The touch screen of a delivery robot stands off the front of its mast, and this part joins the two.
- Both neighbours are flat there. Each has four 4.5 mm holes on a 30 mm circle, at 0, 90, 180 and 270°, and a 14.5 mm hole in the middle for a 5 mm lead.
- M4 x 12 screws come from inside the mast, through 4.7 mm, and from inside the screen, through 5.5 mm.
- The gap between mast and screen may be 20 to 35 mm.
- A hand pushes the screen's edge toward the mast with 100 N, 87 mm to the side of this part's axis and 17 mm above it. The screen must not work loose.
- The lead must not chafe; push-in bushes for 14 mm holes are in stock.
- It is in view, at shoulder height.
- 1,000 a year.

The push tilts the screen with 100 N at 89 mm from the axis, about 9 N m. Taken by two opposite screws 30 mm apart, that is 300 N each, which M4 threads in 6061-T6 hold easily. What matters is a broad seat: at 46 mm in diameter the ends bear well outside the screws and keep the screen from rocking.

It is a slice of round bar, faced, drilled and tapped from both ends, then powder-coated because it shows. The outer edges have 1 mm chamfers.

The length comes from the threads. The screws enter 7.3 mm on one side and 6.5 mm on the other, so the threads are 9 mm deep. With run-out and drill point each hole takes about 12 mm. Both sets lie on the same axes, and 26 mm keeps them apart by almost 2 mm; at 24 mm they would meet.

A 14 mm bore takes the lead and, at each end, a bush that keeps it off the edge. Round the bore 6 mm of metal remain to the threads.

The part in FreeCAD (millimetres):

```python
"""Neck. Spacer between mast and screen, along z."""

import math
import FreeCAD as App
import Part
from FreeCAD import Vector

GROOVE_PITCH = 30  # diameter of the screws' circle
NECK_D = 46
NECK_L = 26
NECK_CHAMFER = 1
NECK_BORE = 14
NECK_THREAD = 9
PITCH = {3: 0.5, 4: 0.7, 5: 0.8, 6: 1, 8: 1.25, 12: 1.75}


def tan(degrees):
    return math.tan(math.radians(degrees))


def polar(radius, degrees):
    return radius * math.cos(math.radians(degrees)), radius * math.sin(math.radians(degrees))


NECK_SCREWS = [polar(GROOVE_PITCH / 2, a) for a in (0, 90, 180, 270)]


def tap_depth(size, depth):
    """How deep the core hole of a blind thread is drilled."""
    return depth + 3 * PITCH[size]


def tapped(shape, points, size, depth, z, direction):
    """Cuts blind threads into the shape from height z, with the core hole and the drill's point below them."""
    core, end = (size - PITCH[size]) / 2, tap_depth(size, depth)
    holes = []
    for x, y in points:
        start = Vector(x, y, z)
        thread = Part.makeCylinder(size / 2, depth, start, direction)
        drill = Part.makeCylinder(core, end - depth, start + direction * depth, direction)
        point = Part.makeCone(core, 0, core / tan(59), start + direction * end, direction)
        holes.append(thread.multiFuse([drill, point]))
    return shape.cut(holes)


r, b, c = NECK_D / 2, NECK_BORE / 2, NECK_CHAMFER
neck = Part.makeCylinder(r, NECK_L)
neck = neck.makeChamfer(c, [e for e in neck.Edges if isinstance(e.Curve, Part.Circle)])
neck = neck.cut(Part.makeCylinder(b, NECK_L))
neck = tapped(neck, NECK_SCREWS, 4, NECK_THREAD, NECK_L, Vector(0, 0, -1))
neck = tapped(neck, NECK_SCREWS, 4, NECK_THREAD, 0, Vector(0, 0, 1))

result = neck.removeSplitter()
Part.show(result)
```
